- In truck form this is the toy cab's left rear corner with half the roof spoiler; in robot form, the upper arm.
- Datum: truck centreline, nose and floor (x left, y rearward, z up).
- Cab ahead: rear seam y 36, side x 31.5, roof z 71.8. The other arm starts at x -0.15. The forearm below tops out at z 39.1.
- Shoulder: 7 mm acetal ball at (10.9, 41, 59) on a 4.8 mm neck from the front.
- Elbow: upright 5.5 mm stem at x 24, y 43.5, turning all round. Its shoulder is at z 39.65 and its 8 mm flange starts at z 42.75.
- A 1.5 mm cover closes the front at y 36.8. Its 2.3 x 8 screw is at x 22.8, z 49.5, head seat y 39.2, cover's back y 40.7.
- Must hold 0.011 N m at the shoulder. If forced, the arm may come off but not break.
- 200,000 a year.

One shell has to look like bodywork and work as a shoulder. ABS, injection moulded with 1.5 mm side walls, does both. The hollow opens forward, where the cover hides it and the core can leave.

**Shoulder.** The socket is a tube 10.8 mm across, split by a level 1.1 mm slit from y 38.6 to 49.5. Its two jaws stand 0.12 mm into the ball to brake it. Lips 0.35 mm proud hold it in and spring open when the arm is forced. Holding torque is estimated at 0.08 N m and pull-off at 50 N, both to be tested.

**Elbow.** The stem lies in a slot open to the front, so it needs no threading through. The floor there is 3 mm thick, which leaves 0.1 mm of play between the stem's shoulder and flange.

**Cover.** A 4.6 mm post ends at y 40.7 and takes 6.5 mm of the screw.

The outside is flush with the cab at x 31.5. The hollow-backed spoiler rises to z 75.7, with three ridges.

CAD program (FreeCAD, mm):

```python
"""Upper arm left."""

import math
import FreeCAD as App
import Part
from FreeCAD import Vector

ARC = "arc"  # outlines are lists of (u, v), (u, v, corner radius) or (u, v, ARC), a point that an arc passes through
WALL = 1.5
DRAFT, FINE = 1, 0.6  # on walls; on ribs, bores and cab panels
LEAD, BREAK = 0.3, 0.5  # lead-in chamfers; radius on edges that a hand touches
PLAY = 0.1
BORE_PLAY = 0.2
SLIT = 1.1  # beside a moulded spring
PILOT_D = 1.9
BOSS_D = 4.6
BALL_D = 7
BALL_GRIP, BALL_LIP, BALL_THROAT = 0.12, 0.35, 1.6  # how far a jaw and its lip stand into the ball; from the centre to the lip's end
POST_D = 5.5
SWING_X = 26.5
SHOULDER_Z = 59
LINK_REACH = 15.6
ELBOW_X = 24
ELBOW_Y = 43.5
PITCH_X, PITCH_Y = SWING_X - LINK_REACH, 41  # the shoulder's ball
SIDE = 31.5
STEM_SEAT = 3
ARM_FRONT, ARM_END, ARM_Z = 36.8, 60, 39.6
ARM = [(17, ARM_Z, 1), (SIDE, ARM_Z, 0.8), (SIDE, 76), (0.15, 76), (0.15, 50.4, 1), (17, 50.4)]
ARM_SIDE = [(36, 39), (50, 39), (50.2, 46.3), (57, 50.6), (57, 55), (58.6, 57.3, 1.5), (59.2, 73.8, 1.5), (57.2, 75.4, 1.5), (46, 75.7), (36, 75.9)]
ARM_HEEL = [(47.5, 39), (51, 39), (51, 42.6), (49.2, 40.5, ARC)]
ARM_STEP, ARM_STEP_Y = ((28.6, 33, 38, 54), (28.4, 33, 38, 57.9)), (50.15, 60)
SPOILER_FRONT = [(36, 67.5), (42.4, 67.6), (46.1, 77), (36, 77)]
ROOF_STRIP, ROOF_STRIP_END = [(0.45, 66), (31.3, 66), (31.3, 67.7), (30.3, 70.2, ARC), (28.3, 71.9), (0.45, 71.9)], 46
SPOILER_SCOOP, SPOILER_SCOOP_Y = (-1, 15.6, 71.95, 77), 45
SPOILER_WELL, SPOILER_LIP_Y, ARM_BACK = (1.8, 29.8, 71.7, 77), 47.2, 57
SPOILER_RIDGES, RIDGE = (8, 14.5, 21), [(47, 71), (56.5, 71), (56.5, 72.2), (54, 74), (47, 75.3)]
ARM_ROOM = [(18.5, ARM_Z + STEM_SEAT), (30, ARM_Z + STEM_SEAT), (30, 67.3), (27.7, 70.3), (1.8, 70.3), (1.8, 51.9), (18.5, 51.9)]
ARM_ROOM_Y, ARM_LOFT = (48.5, 55.5), [(2, 52.1), (27, 52.1), (27, 58), (29.7, 59), (29.7, 67.2), (27.6, 70.1), (2, 70.1)]
ARM_RAMP, ARM_RAMP_X = [(48, 47), (55.4, 51.6), (55.4, 53), (48, 53)], (18.65, 26.9)
SOCKET_D, SOCKET_Y, SOCKET_BORE_D, SOCKET_WELL = 10.8, (38.6, 49.5), 4.6, (8, 51.5)  # its mouth and the root of its jaws; the well's size and floor
COVER_SCREW = (22.8, 49.5)
COVER_SEAT_Y = 39.2
COVER_RIB_Z = 57


def spot(axis, at, u, v):
    return Vector(*{"x": (at, u, v), "y": (u, at, v), "z": (u, v, at)}[axis])


def rect(u0, u1, v0, v1, r=0):
    return [(u0, v0, r), (u1, v0, r), (u1, v1, r), (u0, v1, r)]


def shift(outline, du, dv=0):
    return [(p[0] + du, p[1] + dv, *p[2:]) for p in outline]


def corners(outline):
    """Each point with the directions that lead to and from it."""
    points = [Vector(p[0], p[1], 0) for p in outline]
    return [(p, (p - points[k - 1]).normalize(), (points[(k + 1) % len(points)] - p).normalize()) for k, p in enumerate(points)]


def mitre(before, after):
    return Vector(-before.y - after.y, before.x + after.x, 0) * (1 / (1 + before.dot(after)))


def inset(outline, by):
    """The outline moved inward all round; its corner radii follow."""
    hand = math.copysign(1, sum(a[0] * b[1] - a[1] * b[0] for a, b in zip(outline, outline[1:] + outline[:1])))
    moved = []
    for (p, before, after), old in zip(corners(outline), outline):
        q, r = p + mitre(before, after) * (by * hand), old[2] if len(old) > 2 else 0
        if r and r != ARC:
            r = max(r - by * hand * math.copysign(1, before.cross(after).z), 0.15)
        moved.append((q.x, q.y, r))
    return moved


def sketch(axis, at, outline):
    """The outline as a closed wire."""
    chain = []
    for (p, before, after), point in zip(corners(outline), outline):
        r = point[2] if len(point) > 2 else 0
        if r and r != ARC:
            half = math.acos(before.dot(after)) / 2
            middle = p + (after - before).normalize() * (r * (1 / math.cos(half) - 1))
            chain += [(p - before * (r * math.tan(half)), False), (middle, True), (p + after * (r * math.tan(half)), False)]
        else:
            chain.append((p, r == ARC))
    chain = [(spot(axis, at, p.x, p.y), on_arc) for p, on_arc in chain]
    edges = []
    for (a, a_on_arc), (b, on_arc), (c, _) in zip(chain, chain[1:] + chain[:1], chain[2:] + chain[:2]):
        if not a_on_arc:
            edges.append(Part.Arc(a, b, c).toShape() if on_arc else Part.LineSegment(a, b).toShape())
    return Part.Wire(edges)


def lean(depth, draft=FINE):
    return abs(depth) * math.tan(math.radians(draft))


def blend(axis, *sections):
    """A ruled loft through (place, outline) sections."""
    return Part.makeLoft([sketch(axis, at, outline) for at, outline in sections], True, True)


def pad(axis, start, end, outline, draft=0):
    """Extrudes the outline from start to end; with draft it leans inward on the way."""
    if draft:
        return blend(axis, (start, outline), (end, inset(outline, lean(end - start, draft))))
    return Part.Face(sketch(axis, start, outline)).extrude(spot(axis, end - start, 0, 0))


def turn(centre, profile, side=1):
    """Revolves (radius, place along y) about the line through centre; the seam lies above it, or below with side=-1."""
    u, v = centre
    face = Part.Face(sketch("x", u, [(p[1], v + side * p[0], *p[2:]) for p in profile]))
    return face.revolve(Vector(u, 0, v), Vector(0, 1, 0), 360)


def boss(centre, root, tip, d):
    """A round post, d across at its tip."""
    return turn(centre, [(0, root), (d / 2 + lean(tip - root), root), (d / 2, tip), (0, tip)])


def hole(centre, mouth, floor, d, draft=0, lead=0):
    """A round hole, d across at its mouth, with a lead-in chamfer."""
    way, r = math.copysign(1, floor - mouth), d / 2 - lean(floor - mouth, draft)
    start = [(d / 2 + lead, mouth), (d / 2, mouth + way * lead)] if lead else [(d / 2, mouth)]
    return turn(centre, [(0, mouth), *start, (r, floor), (0, floor)])


def pilot(centre, mouth, floor):
    return hole(centre, mouth, floor, PILOT_D, FINE, LEAD)


def ball_socket(centre, at, mouth):
    """The seat in an upper and a lower jaw. Their lips fade out toward the slit, so the ball passes by opening the jaws alone."""
    (u, v), way, r = centre, math.copysign(1, mouth - at), BALL_D / 2
    seats = []
    for s in (1, -1):
        half = pad("z", v, v + s * BALL_D, rect(-60, 60, -60, 60))
        ball = turn((u, v - s * BALL_GRIP), [(0, at - r), (r, at, ARC), (0, at + r)], -s)
        lip, flare = r + PLAY, abs(mouth - at) - BALL_THROAT
        throat = turn((u, v - s * (BALL_LIP + PLAY)), [(0, at), (lip, at), (lip, at + way * BALL_THROAT), (lip + flare / 2, mouth), (0, mouth)], -s)
        seats.append(ball.common(half).fuse(throat.common(half)))
    return seats


def jaw_slit(mouth, root):
    """The slit between two jaws, with a round root."""
    r = SLIT / 2
    return [(mouth, r + lean(root - mouth)), (root - r, r), (root, 0, ARC), (root - r, -r), (mouth, -r - lean(root - mouth))]


def stem_slot():
    r, y = (POST_D + BORE_PLAY) / 2, ELBOW_Y - BORE_PLAY / 2
    return [(ELBOW_X - r - 0.2, ARM_FRONT), (ELBOW_X + r + 0.2, ARM_FRONT), (ELBOW_X + r, y), (ELBOW_X, y + r, ARC), (ELBOW_X - r, y)]


def make_upper_arm_left():
    """The cab's rear corner with half of the spoiler."""
    pitch, (mouth, root) = (PITCH_X, SHOULDER_Z), SOCKET_Y
    arm = pad("y", ARM_FRONT, ARM_END, ARM, FINE)
    arm = arm.common(pad("x", -1, 33, ARM_SIDE))
    arm = arm.cut(pad("x", 16, 33, ARM_HEEL))
    arm = arm.cut(blend("y", *((y, rect(*step)) for y, step in zip(ARM_STEP_Y, ARM_STEP))))
    arm = arm.cut(pad("x", -2, 34, SPOILER_FRONT))
    arm = arm.cut(pad("y", ARM_FRONT - 1, SPOILER_SCOOP_Y, rect(*SPOILER_SCOOP)))
    centres = [(e, e.CenterOfMass) for e in arm.Edges]
    arm = arm.makeFillet(BREAK, [e for e, c in centres if c.x > SIDE - 1 and c.z > ARM_STEP[1][3] and c.y > ROOF_STRIP_END])
    arm = arm.fuse(pad("y", ROOF_STRIP_END, ARM_FRONT, ROOF_STRIP, FINE))
    arm = arm.cut(pad("y", SPOILER_LIP_Y, ARM_END, rect(*SPOILER_WELL), -FINE))
    arm = arm.cut(pad("y", ARM_BACK, ARM_END, rect(SPOILER_WELL[0] - lean(12), SPOILER_WELL[1] + lean(12), 50, 73)))
    for x in SPOILER_RIDGES:
        ridge = pad("y", SPOILER_LIP_Y - 0.2, ARM_END, rect(x - 1, x + 1, 70, 77), DRAFT)
        arm = arm.fuse(ridge.common(pad("x", 0, SIDE, RIDGE)))
    arm = arm.cut(pad("y", ARM_FRONT, ARM_ROOM_Y[0], ARM_ROOM, FINE))
    arm = arm.cut(pad("y", ARM_ROOM_Y[0] - 1, ARM_ROOM_Y[1], ARM_LOFT, FINE))
    ramp = pad("x", *ARM_RAMP_X, ARM_RAMP)
    arm = arm.cut(ramp.common(pad("y", ARM_ROOM_Y[0] - 1, ARM_ROOM_Y[1], rect(*ARM_RAMP_X, 45, 55), FINE)))
    # the socket of the shoulder's ball: a slit tube, from which the arm pops off if it is forced
    arm = arm.fuse(boss(pitch, ARM_BACK - 1, mouth, SOCKET_D))
    arm = arm.fuse(pad("y", ARM_BACK - 1, root + 1, rect(PITCH_X - 1, PITCH_X + 1, ARM[4][1] + 0.8, SHOULDER_Z), FINE))
    arm = arm.cut(hole(pitch, ARM_BACK + 1, SOCKET_WELL[1], SOCKET_WELL[0], DRAFT))
    arm = arm.cut(hole(pitch, PITCH_Y, SOCKET_WELL[1], SOCKET_BORE_D, FINE))
    for seat in ball_socket(pitch, PITCH_Y, mouth):
        arm = arm.cut(seat)
    arm = arm.cut(pad("x", PITCH_X - SOCKET_D / 2 - 1, PITCH_X + SOCKET_D / 2 + 1, shift(jaw_slit(mouth, root), 0, SHOULDER_Z)))
    # seat of the elbow link's stem, and the boss for the cover
    arm = arm.cut(pad("z", ARM_Z - 1, ARM_Z + STEM_SEAT + 1, stem_slot()))
    post = boss(COVER_SCREW, ARM_BACK - 1, COVER_SEAT_Y + WALL, BOSS_D)
    post = post.fuse(pad("y", ARM_BACK - 1, COVER_SEAT_Y + WALL, rect(COVER_SCREW[0] - WALL / 2, COVER_SCREW[0] + WALL / 2, COVER_SCREW[1], COVER_RIB_Z), FINE))
    arm = arm.fuse(post.common(pad("x", 0, SIDE, shift(ARM_SIDE, -0.7))))
    arm = arm.cut(pilot(COVER_SCREW, COVER_SEAT_Y + WALL, ARM_ROOM_Y[0] + 1))
    return arm.removeSplitter()


result = make_upper_arm_left()
Part.show(result)
```
